This body steers compressed air to the two sides of an actuator. From its centre, with y along the spool and z up, it bolts to a NAMUR pad: two air ports at y ±12 mm, and M5 threads at the corners of a 24 × 32 mm rectangle, of which two opposite ones are enough. A 12 mm spool with O-rings of 1.5 mm cord slides 7 mm along y at z 2 mm to link the supply to one port while the other exhausts. The plant connects a G1/4 supply and two G1/8 exhausts from below. A pilot unit on one end face needs supply air at z 16 mm, and a cover closes the other; both are held by two M3 screws, 7.5 mm off the middle: towards the pad at z -15 mm, away from it at z 15 mm. Air reaches 8 bar. 3,000 bodies a year.

Nearly every feature is a straight hole, so the body is a length of 6061-T6 section, 22 × 40 × 64 mm, that is faced, drilled, reamed and milled.

The spool bore is 12 mm, with 30 degree lead-ins at both ends for the O-rings. Five ways meet it, at y 0, ±9.5 and ±18.7 mm. Each opens into a gallery 0.5 mm deep with 30 degree ramps, because an O-ring that slid over a drilled edge would be cut.

The supply drilling carries on across the bore and meets a long 3.4 mm hole at z 16 mm, which leads to the pilot's end. On the pad side, two 20 mm recesses, 1.5 mm deep, hold the port seals and join the ways at ±9.5 to the ports at ±12 mm. They leave 3 mm of wall over the galleries.

Two M5 screws on one diagonal hold the body. Their heads sit in open notches, 9.5 mm wide and 5 mm deep.

The part in FreeCAD (millimetres):

```python
"""Solenoid body."""

import FreeCAD as App
import Part
from FreeCAD import Vector
from math import copysign, radians, tan

UP = Vector(0, 0, 1)
LEFT = Vector(-1, 0, 0)
BACK = Vector(0, 1, 0)
SIDES = (-1, 1)
CORNERS = [(a, b) for a in SIDES for b in SIDES]
G18, G14 = 9.73, 13.16
PITCH = {3: 0.5, G18: 0.907, G14: 1.337}
LEAD_IN, LEAD_SLOPE = 0.9, tan(radians(30))
NAMUR_HOLES = [(12 * a, 16 * b) for a, b in CORNERS]
PORT_Y = NAMUR_HOLES[3][0]
BLOCK_W = 22
BLOCK_L = 64
BLOCK_H = 40
SPOOL_D = 12
SPOOL_Z = 2
STATION = 9.5
EXHAUST_Y = 21
FEED, BLOCK_SCREWS, MOUNT_SCREWS = (0, 16), [(7.5, -15), (-7.5, 15)], NAMUR_HOLES[::3]
NOTCH_W = 9.5
NOTCH_DEPTH = 5
WAY_D, WORK_D, VENT_Y, GALLERY_DEPTH = 4, 3, 18.7, 0.5
GALLERIES = [
    [(SPOOL_D / 2 + h * GALLERY_DEPTH, y + s * (d / 2 + 0.1 + (1 - h) * GALLERY_DEPTH / LEAD_SLOPE))
     for s, h in ((-1, 0), (-1, 1), (1, 1), (1, 0))]
    for y, d in ((-VENT_Y, WAY_D), (-STATION, WORK_D), (0, WAY_D), (STATION, WORK_D), (VENT_Y, WAY_D))
]
# kind, d, depth, way, places
# kind: drill, flat, ream, tap, port (tapped, with a flat floor), or lead (the cone that leads a seal into a bore)
BLOCK_HOLES = [
    ("port", G14, 12.5, UP, [(0, 0, -BLOCK_H / 2)]),
    ("port", G18, 8.5, UP, [(0, s * EXHAUST_Y, -BLOCK_H / 2) for s in SIDES]),
    ("drill", WAY_D, 11, UP, [(0, s * VENT_Y, -11) for s in SIDES]),
    ("drill", WAY_D, FEED[1] + 7, UP, [(0, 0, -6)]),  # the supply goes on across the bore to the pilot's feed
    ("flat", 20, 1.5, LEFT, [(BLOCK_W / 2, s * PORT_Y, 0) for s in SIDES]),
    ("drill", WORK_D, 7, LEFT, [(BLOCK_W / 2, a * STATION, SPOOL_Z + 2 * b) for a, b in CORNERS]),
    ("drill", 5.3, BLOCK_W - 4, LEFT, [(BLOCK_W / 2, y, z) for y, z in MOUNT_SCREWS]),
    *[("lead", SPOOL_D, LEAD_IN, Vector(0, -s, 0), [(0, s * BLOCK_L / 2, SPOOL_Z)]) for s in SIDES],
    *[("tap", 3, 7, Vector(0, -s, 0), [(x, s * BLOCK_L / 2, z) for x, z in BLOCK_SCREWS]) for s in SIDES],
    ("drill", 3.4, BLOCK_L / 2, BACK, [(FEED[0], -BLOCK_L / 2, FEED[1])]),
    ("ream", SPOOL_D, BLOCK_L + 1, BACK, [(0, -BLOCK_L / 2, SPOOL_Z)]),
]


def pilot(kind, d, depth):
    """Diameter and depth of the drill that makes or prepares a hole."""
    if kind in ("tap", "port"):
        return round(d - PITCH[d] + 0.01, 1), depth + 1.6 * PITCH[d]
    if kind == "ream":
        return round(d - 0.2, 1), depth + 0.6
    return d, depth


def spun(points):
    """A solid turned about Z from (radius, height) points."""
    corners = [Vector(r, 0, z) for r, z in points]
    face = Part.Face(Part.makePolygon(corners + corners[:1]))
    return face.revolve(Vector(0, 0, 0), UP, 360)


def placed(shape, place, way):
    """A copy of the shape at place, with its Z axis along way."""
    return shape.transformed(App.Placement(Vector(*place), App.Rotation(UP, way)).toMatrix())


def drill(part, table):
    for kind, hole_d, hole_depth, way, places in table:
        d, depth = pilot(kind, hole_d, hole_depth)
        point = d / 2 / tan(radians(59)) if kind in ("drill", "ream", "tap") else 0
        if kind == "lead":
            side = [(d / 2 + depth * LEAD_SLOPE, 0)]
        else:
            side = [(hole_d / 2, 0), (hole_d / 2, hole_depth), (d / 2, hole_depth)]
        tool = spun(dict.fromkeys([(0, 0), *side, (d / 2, depth), (0, depth + point)]))
        for p in places:
            part = part.cut(placed(tool, p, way))
    return part


part = Part.makeBox(BLOCK_W, BLOCK_L, BLOCK_H, Vector(-BLOCK_W / 2, -BLOCK_L / 2, -BLOCK_H / 2))
part = drill(part, BLOCK_HOLES)

for profile in GALLERIES:
    tool = spun([(0, profile[0][1]), *profile, (0, profile[-1][1])])
    part = part.cut(placed(tool, (0, 0, SPOOL_Z), BACK))

# open notches for the screws' heads
for y, z in MOUNT_SCREWS:
    x, r = -BLOCK_W / 2, NOTCH_W / 2
    a, b = Vector(x, y - r, z), Vector(x, y + r, z)
    arc = Part.Arc(a, Vector(x, y, z - copysign(r, z)), b).toShape()
    sides = Part.makePolygon([b, Vector(x, y + r, 2 * z), Vector(x, y - r, 2 * z), a])
    notch = Part.Face(Part.Wire([arc] + sides.Edges))
    part = part.cut(notch.extrude(Vector(NOTCH_DEPTH, 0, 0)))

result = part.removeSplitter()
Part.show(result)
```
